A thumb-operated latch keeps a drone's folding arm straight in flight. The lever turns on an 8 mm shoulder screw between lugs at least 14.4 mm apart. From that pivot, with the arm's 60 mm tube running parallel 47 mm inward:
- an 8 mm catch pin lies 30 mm toward the frame and pulls away from the pivot with up to 2.4 kN;
- an 8 mm spring, 26 mm the other way, pushes outward and must end 11.5 mm outside the pivot's line;
- a 5 mm safety pin, 18 mm the same way and 4.3 mm outward, must block the shut lever;
- the arm's hinge block, with a flat face 12 mm inward that reaches 18 mm toward the frame, must stop the lever while the arm is folded;
- a sensor, 36 mm toward the frame and 5 mm inward, must see the latch when it is home.

It has to snap shut by itself and open by a push toward the tube, with gloves on, in rain and grit. 8000 a year.

The load runs along a hook that reaches past the catch pin and bears on its far side. The weakest place is the neck beside the pin, about 9.5 mm deep and 14 mm wide and some 9 mm off the line of pull. Tension and bending together give about 120 MPa at 2.4 kN, under half the yield of 6061-T6.

Forging suits this long, cranked shape, with 3° of draft from a middle parting line. Only the hook's face and tip, the safety pin's hollow, the 8.1 mm pivot bore and the spring's pocket are machined, and the sides are coined.

The hook's tip stands 4.5 mm past the pivot's line, 0.5 mm from the sensor. A 16° push drops it about 1 mm clear of the pin, and there the thumb end meets the tube and stops. The nose slopes, so the closing arm pushes the hook aside. The thumb end lies 130 mm out for an easy push. A hollow in the inner edge lets the safety pin drop in. As forged it would leave the pin 0.2 mm of room, and the lever has 0.2 mm on each side between its lugs. Forged faces can stray by more than that, so with forging alone some levers would keep the pin out or jam. The hollow is therefore milled 0.5 mm deeper, to 7.5 mm outside the pivot's line, which leaves the pin 0.7 mm, and the sides are coined to 14 mm at most. The blocked hook can drop 1.3 mm, and still stands 3.2 mm past the line.

CAD program (build123d, mm):

```python
"""Latch lever."""

import math
from typing import NamedTuple
from build123d import *

ADD = Mode.ADD
CUT = Mode.SUBTRACT
UP, DOWN = (0, 0, 1), (0, 0, -1)
PITCH = {3: 0.5, 4: 0.7, 5: 0.8, 6: 1.0, 8: 1.25, 10: 1.5}
DRAFT = 1.5


def sin(degrees):
    return math.sin(math.radians(degrees))


def cos(degrees):
    return math.cos(math.radians(degrees))


def tan(degrees):
    return math.tan(math.radians(degrees))


TUBE_D = 60
LATCH_Y = -47
LATCH_X = 18
CATCH_X = -12
LATCH_PIN_D = 8
LATCH_T = 14  # the sides are coined to this at most
LATCH_LIFT = 16
LATCH_L = 130
HOOK_X, HOOK_TIP, HOOK_STOCK, HOOK_R, HOOK_ROOT = CATCH_X - LATCH_X - LATCH_PIN_D / 2, 4.5, 1, 2.5, -4.3  # from the lever's pivot
LATCH_HEEL = 11.4
HOLLOW_Y = -7.5  # the safety pin reaches to -6.8
SPRING_X = 44
SPRING_Y = -33.5
SPRING_D = 8
SPRING_L = 25


class Bore(NamedTuple):
    """A machined hole: "drill", "ream", or "tap" (d and depth are the thread's)."""
    at: tuple
    along: tuple
    d: float
    depth: float
    kind: str = "drill"
    fine: float = 0

    @property
    def pitch(self):
        return self.fine or PITCH[self.d]

    @property
    def drilled(self):
        """Diameter and depth of the drill that goes first."""
        if self.kind == "tap":
            return round(self.d - self.pitch, 1), self.depth + 2 * self.pitch
        return (round(self.d - 0.2, 1), self.depth + 1) if self.kind == "ream" else (self.d, self.depth)


def drill(holes):
    for hole in holes:
        d, depth = hole.drilled
        start = Plane(hole.at, z_dir=hole.along)
        tool = Solid.make_cylinder(d / 2, depth, start) + Solid.make_cone(d / 2, 0, 0.3 * d, start.offset(depth))
        add(tool + Solid.make_cylinder(hole.d / 2, hole.depth, start), mode=CUT)


def bosses(points, d, z0, z1, draft=DRAFT, mode=ADD):
    """Round bosses or cored holes, d across at z0 and narrowing toward z1."""
    height, way = abs(z1 - z0), UP if z1 > z0 else DOWN
    planes = [Plane((x, y, z0), z_dir=way) for x, y in points]
    add([Solid.make_cone(d / 2, d / 2 - height * tan(draft), height, p) if draft else Solid.make_cylinder(d / 2, height, p) for p in planes], mode=mode)


def discs(points, d, z0, z1, mode=ADD):
    bosses(points, d, z0, z1, 0, mode)


def pads(points, size, radius, z0, z1, draft=DRAFT, mode=ADD, turn=0):
    """Rounded blocks or pockets, of that size at z0 and narrowing toward z1."""
    with BuildSketch(mode=Mode.PRIVATE) as plan:
        RectangleRounded(*size, radius) if radius else Rectangle(*size)
    planes = [Plane((x, y, z0), (cos(turn), sin(turn), 0), UP if z1 > z0 else DOWN) for x, y in points]
    extrude([plane * plan.face() for plane in planes], abs(z1 - z0), taper=draft, mode=mode)


def blocks(points, size, z0, z1, radius=0, mode=ADD):
    pads(points, size, radius, z0, z1, 0, mode)


def outline(points, radius=0, plane=Plane.XY):
    """A face through the points; a third number rounds that corner."""
    flat = [p[:2] for p in points]
    if sum(a[0] * b[1] - a[1] * b[0] for a, b in zip(flat, flat[1:] + flat[:1])) < 0:
        flat.reverse()
    with BuildSketch(mode=Mode.PRIVATE) as sketch:
        Polygon(*flat, align=None)
        for point in points:
            if r := point[2] if len(point) > 2 else radius:
                fillet(sketch.vertices().sort_by_distance((*point[:2], 0))[0], r)
    return plane * sketch.face()


LATCH_HOLES = [Bore((0, 0, LATCH_T / 2), DOWN, LATCH_PIN_D + 0.1, LATCH_T + 1, "ream"),
               Bore((SPRING_X - LATCH_X, -5, 0), (0, -1, 0), SPRING_D + 0.5, LATCH_Y - SPRING_Y + SPRING_L - 5)]


def latch_forging():
    """About its pivot: a hook with a lead-in at one end, a thumb lever at the other. While the arm is folded the heel rests on the arm's hinge block."""
    hook, tip = HOOK_X + HOOK_STOCK, HOOK_TIP + HOOK_STOCK
    tail = (-LATCH_Y - TUBE_D / 2 - 3 - (LATCH_L - 3) * sin(LATCH_LIFT)) / cos(LATCH_LIFT) + 3  # meets the tube at full lift
    shape = outline([(hook, tip, 1), (HOOK_X - 4, tip, 2), (HOOK_X - 15, -9, 2), (HOOK_X - 9, -14, 4), (6, -14, 20), (24, -18, 20), (64, -18, 20), (112, tail - 7, 20),
                     (LATCH_L, tail - 7, 3), (LATCH_L, tail, 3), (112, tail, 20), (64, -11, 20), (44, -11, 6), (36, -7, 4), (14, -7, 4), (7, 8, 6),
                     (-12, LATCH_HEEL, 4), (-17, LATCH_HEEL, 1.5), (-18, -4, 3), (hook, -4, 2)])
    with BuildPart() as part:
        extrude(shape, LATCH_T / 2)
        draft(part.faces().sort_by(Axis.Z)[1:-1], Plane.XY, 3)
        mirror(about=Plane.XY)
    return part.part


with BuildPart() as part:
    add(latch_forging())
    blocks([(HOOK_X + HOOK_R, HOOK_ROOT + HOOK_R + 10)], (2 * HOOK_R, 20), -LATCH_T, LATCH_T, mode=CUT)  # the hook's face and tip are milled
    discs([(HOOK_X + HOOK_R, HOOK_ROOT + HOOK_R)], 2 * HOOK_R, -LATCH_T, LATCH_T, CUT)
    blocks([(HOOK_X, HOOK_TIP + 5)], (20, 10), -LATCH_T, LATCH_T, mode=CUT)
    blocks([(27, HOLLOW_Y + 5)], (26, 10), -LATCH_T, LATCH_T, HOOK_R, CUT)  # so is the hollow that lets the safety pin in
    drill(LATCH_HOLES)

result = part.part
```
